Two of these levers, side by side, pass a closing spring's energy to a circuit breaker's toggle: 3,000 a year. A cam holds each back through a roller. When the rollers drop off, they swing 37.5° and a cross pin pushes the toggle over.

Positions are (rearward, up) in mm from the pivot, with the spring charged:

- Pivot: 12 mm stud, pressed in.
- Toggle's cross pin: 12 mm, pressed in, at (−1.7, 28.6).
- Roller stud: 10 mm, pressed in, at (22.7, 27.9).
- Spring pin: 10.02 mm at its ends, pressed in, at (31.2, −48.9). It pushes almost straight forward, with up to 830 N on each lever.
- Camshaft at (46, −13), with a bush flange of 26 mm diameter in the lever's plane. After the swing the roller's axis is 24 mm from the camshaft's.
- Room between roller and frame plate: 5.8 mm.

It must survive 10,000 closings, each ending in a blow, between −20 and 60 °C.

All four pins are parallel, so a flat plate does the job, and the same piece serves on either side. I laser-cut it from 5 mm 42CrMo4, which leaves 0.8 mm of the room for running clearance. It is hardened to 42 HRC against the repeated blows. A laser can't hold a press fit, so it cuts the four holes 0.5 mm small, and they are bored to size after hardening. Then the lever is blackened.

The spring pushes 47 mm from the pivot, which gives 830 × 47 = 39 N m. The roller holds this at a lever of about 31 mm, so it carries some 1,250 N.

The full moment acts at the pivot, where the 12 mm hole also weakens the plate. A 22 mm wide boss there has a section modulus of 5 × (22³ − 12³) / (6 × 22) = 338 mm³, and so sees about 116 MPa. That is the spring's steady load; the blow comes on top.

The inner corner between the spring arm and the roller arm lies on the stretched side, where a crack could start from a sharp corner under those blows. So it has a radius of 5 mm, which the laser cuts with the rest of the outline. I haven't worked out the blow's force, so levers with that radius must still last 10,000 closings in a breaker before the series is made.

The arms to the roller and the cross pin lie close together and merge into one solid head. Round the roller stud the lever has only 9 mm radius. After the swing it therefore passes the bush flange with 24 − 9 − 13 = 2 mm to spare.

The part in FreeCAD (millimetres):

```python
"""Drive lever."""

import FreeCAD as App
import Part
from FreeCAD import Vector
from math import acos, atan2, cos, degrees, dist, radians, sin


def polar(centre, radius, angle):
    return (centre[0] + radius * cos(radians(angle)), centre[1] + radius * sin(radians(angle)))


def heading(a, b):
    return degrees(atan2(b[1] - a[1], b[0] - a[0]))


def turned(point, centre, angle):
    return polar(centre, dist(centre, point), heading(centre, point) + angle)


def shifted(point, du, dv):
    return (point[0] + du, point[1] + dv)


def elbow(a, first, b, second, hand):
    """Where two links from a and b meet; hand 1 lies left of the line a-b."""
    gap = dist(a, b)
    return polar(a, first, heading(a, b) + hand * degrees(acos((first**2 + gap**2 - second**2) / (2 * first * gap))))


PRESS = 0.02
ROLLER_D = 18
ROLLER_PIN = 10
SPLIT = 190
LOWER_Z = 120
CARRIER_PIVOT = (SPLIT, LOWER_Z)
CARRIER_OPEN = 17
CARRIER_PIN = (162, 205)
POLE_SHAFT = (90, 232)
CRANK_R = 32
POLE_LINK = 48
OPEN_CARRIER_PIN = turned(CARRIER_PIN, CARRIER_PIVOT, CARRIER_OPEN)
CRANK_PIN = elbow(POLE_SHAFT, CRANK_R, OPEN_CARRIER_PIN, POLE_LINK, -1)
TOGGLE_PIN = polar(POLE_SHAFT, 28, heading(POLE_SHAFT, CRANK_PIN) - 39)
CAMSHAFT, ANCHOR = (52, 143), (6, 156)
LOWER_LINK = 62
UPPER_LINK = 40
LINK_R = 8
KNEE = elbow(ANCHOR, LOWER_LINK, TOGGLE_PIN, UPPER_LINK, 1)
TOGGLE_OPEN = heading(ANCHOR, KNEE)
DRIVE_PIN_D = 12
DRIVE_T = 5
DRIVE_SWING = 37.5
DRIVE_PIN = turned(shifted(ANCHOR, 25, LINK_R + DRIVE_PIN_D / 2), ANCHOR, TOGGLE_OPEN)
CAM_BASE = 15
CAM_ROLLER = turned(elbow(ANCHOR, 36, CAMSHAFT, CAM_BASE + ROLLER_D / 2, 1), ANCHOR, DRIVE_SWING)
SPRING_PIN = polar(ANCHOR, 58, -57.5)
SPRING_PIN_D = 10
INNER_R = 5  # a sharp inner corner could crack under the blows


def place(point):
    """A (y, z) point of the product on the lever's left face, with the anchor as origin."""
    return Vector(-DRIVE_T / 2, point[0] - ANCHOR[0], point[1] - ANCHOR[1])


def tangent(a, ra, b, rb):
    """Angle of the touching points of the tangent on the right of the way from a to b."""
    return heading(a, b) - degrees(acos((ra - rb) / dist(a, b)))


def line(a, b):
    return Part.LineSegment(place(a), place(b)).toShape()


def arc(centre, radius, start, end):
    """Counterclockwise from start to end."""
    middle = start + (end - start) % 360 / 2
    return Part.Arc(*[place(polar(centre, radius, angle)) for angle in (start, middle, end)]).toShape()


def hole(centre, d):
    return Part.makeCylinder(d / 2, DRIVE_T, place(centre), Vector(1, 0, 0))


def make_drive_lever():
    to_spring = tangent(ANCHOR, 11, SPRING_PIN, 9)
    from_spring = tangent(SPRING_PIN, 9, ANCHOR, 11)
    to_roller = tangent(ANCHOR, 11, CAM_ROLLER, 9)
    to_drive = tangent(CAM_ROLLER, 9, DRIVE_PIN, 9.5)
    from_drive = tangent(DRIVE_PIN, 9.5, ANCHOR, 11)

    # centre of the radius between the spring arm and the roller arm, both tangent to the hub
    between = (from_spring + to_roller) / 2
    inner = polar(ANCHOR, (11 + INNER_R) / cos(radians((from_spring - to_roller) / 2)), between)

    rim = [
        line(polar(ANCHOR, 11, to_spring), polar(SPRING_PIN, 9, to_spring)),
        arc(SPRING_PIN, 9, to_spring, from_spring),
        line(polar(SPRING_PIN, 9, from_spring), polar(inner, -INNER_R, from_spring)),
        Part.Arc(*[place(polar(inner, -INNER_R, angle)) for angle in (from_spring, between, to_roller)]).toShape(),  # clockwise
        line(polar(inner, -INNER_R, to_roller), polar(CAM_ROLLER, 9, to_roller)),
        arc(CAM_ROLLER, 9, to_roller, to_drive),
        line(polar(CAM_ROLLER, 9, to_drive), polar(DRIVE_PIN, 9.5, to_drive)),
        arc(DRIVE_PIN, 9.5, to_drive, from_drive),
        line(polar(DRIVE_PIN, 9.5, from_drive), polar(ANCHOR, 11, from_drive)),
        arc(ANCHOR, 11, from_drive, to_spring),
    ]
    lever = Part.Face(Part.Wire(rim)).extrude(Vector(DRIVE_T, 0, 0))
    return lever.cut([
        hole(ANCHOR, DRIVE_PIN_D - PRESS),
        hole(DRIVE_PIN, DRIVE_PIN_D - PRESS),
        hole(SPRING_PIN, SPRING_PIN_D),
        hole(CAM_ROLLER, ROLLER_PIN - PRESS),
    ])


result = make_drive_lever()
Part.show(result)
```
